Trolleys will shove the plastic sides of our delivery robot with up to 200 N. We need a backing between the frame and the side panel, two on each side of the robot.

Datum: plan centre, x toward the panel, y rearward, mm. Two uprights offer flat faces at x 251.4, with M5 slot nuts at y −185 and 170, free to sit at any height. The panel's inner face is at x 301 at y 0 and curves in with a radius of 3,997. Its edges meet the next shells at y ±140. Behind each of those seams lies a plastic strip, 3 thick and 30 wide, which should be backed too.

The panel must fit without being forced outward. It is dry in there. 1,200 a year; one part number, please.

An angle does this: one leg screws to the uprights, and the other stands edge-on behind the panel, where thin sheet is stiffest against a shove.

It is 1.9 mm galvanised steel, laser-cut and folded once, 400 mm long. The level leg is about 49 mm deep. With 200 N midway between uprights 355 mm apart, 200 × 355 / 4 / 760 = 23 MPa.

The laser cuts the outer edge to the panel's curve, 0.3 mm short of it, so the panel is free until it is pushed. From y ±123 outward the edge steps in by 3.1 mm to clear the strips and back them as well.

The upright leg is 25 mm high, with two 5.5 mm holes at the nuts' positions. Turned over, with that leg pointing down, the same piece fits the other side of the robot.

The part in build123d (millimetres):

```python
"""Side rib. An angle across two uprights; its edge backs the side panel and the lap strips."""

import math
from build123d import *

GAUGE_18 = 1.21
GAUGE_14 = 1.9
PLATE_3_16 = 4.76
BEND_R = {GAUGE_18: 1.6, GAUGE_14: 1.6, PLATE_3_16: 6}
CLEAR = {3: 3.4, 4: 4.5, 5: 5.5, 6: 6.6, 8: 9}  # ISO 273 medium
HALF_WIDTH = 304
HALF_LENGTH = 350
END_R, SIDE_R, CORNER_R = 550, 4000, 50
END_CENTRE = END_R - HALF_LENGTH
WALL = 3
SEAM_Y = 140  # the front and rear shells meet the side panels here
UPRIGHT = 30
UPRIGHT_Y = (-185, 170)
LINER_T = GAUGE_18
BAY_HALF = 219
SHIM_T = GAUGE_18
UPRIGHT_X = BAY_HALF + LINER_T + SHIM_T + UPRIGHT / 2
SIDE_RIB_L = 400
SIDE_RIB_LEG = 24
SIDE_RIB_HOLE = 14
LAP_W = 30
DOWN = (Align.CENTER, Align.CENTER, Align.MAX)
OUTWARD = Plane.YZ.location  # turns z onto a place's x axis, with y up


def plan_arcs(side=0, end=None, corner=None):
    """The plan, drawn in by side and end, as (centre, radius, from, to degrees), anticlockwise from the front."""
    end, corner = side if end is None else end, corner or CORNER_R - side
    front, flank = Vector(0, END_CENTRE), Vector(HALF_WIDTH - SIDE_R, 0)
    a, b, span = END_R - end - corner, SIDE_R - side - corner, flank - front
    nose = front + span.normalized().rotate(Axis.Z, math.degrees(math.acos((a * a + span.length ** 2 - b * b) / (2 * a * span.length)))) * a
    p, q = math.degrees(math.asin(nose.X / a)), math.degrees(math.asin(-nose.Y / b))
    half = [(front, END_R - end, -90 - p, p - 90), (nose, corner, p - 90, -q), (flank, SIDE_R - side, -q, q), (Vector(nose.X, -nose.Y), corner, q, 90 - p)]
    return half + [(-centre, r, start + 180, stop + 180) for centre, r, start, stop in half]


def arcs(z, rows):
    return Wire([Edge.make_circle(r, Plane((c.X, c.Y, z)), start, stop) for c, r, start, stop in rows])


def plan(z=0, side=0, end=None, corner=None):
    return Face(arcs(z, plan_arcs(side, end, corner)))


def contour(rows, shift=0):
    """Lines and arcs through (u, v, radius), moved to their right by shift."""
    points = [Vector(u, v) for u, v, _ in rows]
    ways = [(b - a).normalized() for a, b in zip(points, points[1:])]
    edges, last = [], None
    for point, (*_, radius), a, b in zip(points, rows, [ways[0], *ways], [*ways, ways[-1]]):
        turn = math.atan2(a.cross(b).Z, a.dot(b))
        point += Vector((a + b).Y, -(a + b).X).normalized() * (shift / math.cos(turn / 2))
        reach = (radius + shift * math.copysign(1, turn)) * math.tan(abs(turn) / 2) if radius else 0
        if last is not None:
            edges.append(Edge.make_line(last, point - a * reach))
        last = point + b * reach
        if radius:
            edges.append(Edge.make_tangent_arc(point - a * reach, a, last))
    return edges


def folded(t, *points):
    """The section of a sheet whose middle runs through the points."""
    rows = [(*p, BEND_R[t] + t / 2 if 0 < k < len(points) - 1 else 0) for k, p in enumerate(points)]
    a, b = contour(rows, t / 2), contour(rows, -t / 2)
    return Face(Wire([*a, *b, Edge.make_line(a[0] @ 0, b[0] @ 0), Edge.make_line(a[-1] @ 1, b[-1] @ 1)]))


def bore(places, d, depth=None):
    """Holes in the piece being built, down each place's z axis; without depth, through the sheet or wall there."""
    with Locations(*places):
        Cylinder(d / 2, depth or 16, align=DOWN if depth else Align.CENTER, mode=Mode.SUBTRACT)


t, face = GAUGE_14, UPRIGHT_X + UPRIGHT / 2
with BuildPart() as rib:
    extrude(Plane.XZ * folded(t, (face + t / 2, SIDE_RIB_LEG), (face + t / 2, 0), (HALF_WIDTH, 0)), SIDE_RIB_L / 2, both=True)
    with BuildSketch():
        add(plan(0, WALL + 0.3))
        Rectangle(2 * HALF_WIDTH, 2 * SEAM_Y - LAP_W - 4, mode=Mode.INTERSECT)
        add(plan(0, 2 * WALL + 0.4))
    extrude(amount=2 * SIDE_RIB_LEG, both=True, mode=Mode.INTERSECT)
    bore([Pos(face, y, SIDE_RIB_HOLE) * OUTWARD for y in UPRIGHT_Y], CLEAR[5])

result = rib.part
```
